Two of a rail cart's wheels turn on fixed pins. This part holds one end of such a pin under the cart. Datum: the pin's axis.

- Pin: 35 mm in diameter. The wheel is 200 mm on its tread, 224 over its flange and 60 wide.
- A cheek stands on each side of the wheel, with 64 mm between them.
- Above: a flat steel plate, 125.4 mm over the axis and 260 mm long in the direction of travel.
- Below: the rail's top, 100 mm under the axis.
- Load on each wheel: 9 kN down, 1 kN sideways at the rail, and 5 kN fore and aft when the tread runs into a rubber end stop at axis height. The rubber and its post reach 20 mm above the axis. Nothing else may touch that stop.
- 160 pieces a year.

The end stop shapes this piece. At the pin's height the cheek is only 68 mm to each side, well inside the wheel's 100 mm radius, so the tread always meets the rubber first.

From there it widens toward 240 mm at the top, nearly the length of the plate. The rounded corners leave 216 mm of straight edge there, for a long weld against the fore-and-aft blow. Below the pin it ends after 45 mm. That leaves 27 mm of metal under the hole and 55 mm to the rail.

Stress is low. The wheel has side play, so it leans on one cheek at a time. Even if that cheek takes all of the 1 kN at the rail, 225 mm below the weld, the 15.88 mm plate bends to only about 25 MPa. The thickness therefore gives stiffness, and a broad seat for the pin. I laser-cut it from S355 with a 35.5 mm hole, so the pin still passes through both cheeks after welding.

The part in FreeCAD (millimetres):

```python
"""Wheel cheek, drawn lying flat: the pin's axis is z, x is the direction of travel and y points up on the cart."""

import FreeCAD as App
import Part
from FreeCAD import Vector

UP = Vector(0, 0, 1)
T16 = 15.88
TUBE_75 = {"type": "box", "w": 76.2, "h": 76.2, "wall": 4.76, "r": 8}
PILLOW_H = 49.2
PIN_D = 35
FLOOR_RAIL = {"type": "rect", "w": 38.1, "h": 25.4}
CART_WHEEL_D = 200
AXLE_Z = FLOOR_RAIL["h"] + CART_WHEEL_D / 2
CHORD_Z = AXLE_Z + PILLOW_H + T16 + TUBE_75["h"]  # underside of the cart's side beam, above the floor


def plate(outline, thickness, holes=None, corner=5):
    """A flat piece on z = 0. outline is (length, width) or its corners; holes maps a diameter to its centres."""
    if len(outline) == 2:
        x, y = outline[0] / 2, outline[1] / 2
        outline = [(-x, -y), (x, -y), (x, y), (-x, y)]
    points = [Vector(x, y, 0) for x, y in outline]
    blank = Part.Face(Part.makePolygon(points + points[:1]))
    flat = blank.extrude(UP * thickness)
    if corner:
        upright = [e for e in flat.Edges if e.BoundBox.ZLength > thickness / 2]
        flat = flat.makeFillet(corner, upright)
    for d, centres in (holes or {}).items():
        for x, y in centres:
            flat = flat.cut(Part.makeCylinder(d / 2, thickness, Vector(x, y, 0)))
    return flat


top = CHORD_Z - T16 - AXLE_Z

result = plate([(-50, -45), (50, -45), (120, top), (-120, top)], T16, {PIN_D + 0.5: [(0, 0)]}, 8)
Part.show(result)
```
